A specimen head turns on a ball and is locked by a cam behind it. This part passes the cam's push to the ball. Distances are from the ball's centre, forwards positive.

1. It slides in a round bore of 26.04 mm.
2. The cam, 6.9 mm across and 25 long, lies across the bore. Locked, it bears at -2.9 mm.
3. The ball has a flat back at +1 mm, 25.9 mm across. It tilts 8° up or down and 8° sideways, also both at once, which makes 11.3°.
4. In the middle of that flat sits an M6 set screw with a 120° cup, 3 mm across its mouth at +2.6 mm, open towards the cam. The push goes in there.
5. Tilting the unlocked head must not push the part back.
6. Push: about 1.5 kN, when a hand pulls the lock's lever with 50 N.

One per machine, 600 a year.

Tilting leaves the part at rest only if it touches the cup on a sphere about the ball's own centre. So the nose is a 3 mm radius with its centre there, and the cup slides over it.

Behind the nose is a disc, 25.9 mm across, which the bore guides with 0.14 mm of play. It is only 1.2 mm thick. At 11.3° the edge of the ball's back comes down to 1.56 mm behind the centre, and the disc's front lies at -1.68, so only 0.12 mm stays free. That is too little, as an error of 0.1 mm in the cam's place all but uses it up. Before the part is made, the disc must be thinned from the front to 0.8 mm, which leaves 0.5 mm. The thin disc isn't bent much, as the cam runs right under the nose. In the nose the push gives 1500 N / 28.3 mm² = 53 MPa.

The cam touches along a line, and would dent soft steel. The piece is therefore turned from 420 stainless, hardened through to 48 HRC, and ground on the back.

The model, in OpenSCAD:

```openscad
// Thrust piece. Its nose has the ball's centre and lies in the set screw's cup, so that the head tilts without pushing it back. The ball's centre is at z = 14, and z runs forwards.

$fn = 96;

CAM_D = 6.9;
THROW = 0.5;
CAM_POSE = 65;
CAM_LIFT = THROW * cos(CAM_POSE);
CAM_BITE = 0.04;                               // bite: what journal and parts give when the lock is tight
CAM_REACH = CAM_D / 2 + CAM_LIFT - CAM_BITE;   // from the shaft's axis to what the cam bears on
LOCK_AT = 7.5;
TILT_AT = 14;
BALL_R = 13;
NOSE_R = 3;

back = LOCK_AT + CAM_REACH;
r = BALL_R - 0.05;

module piece() {
    nose = [for (a = [0 : 360 / $fn : 90]) [NOSE_R * cos(a), TILT_AT + NOSE_R * sin(a)]];
    rotate_extrude()
        polygon(concat([[0, back], [r, back], [r, back + 1.2], [NOSE_R, back + 1.2]], nose));
}

piece();
```
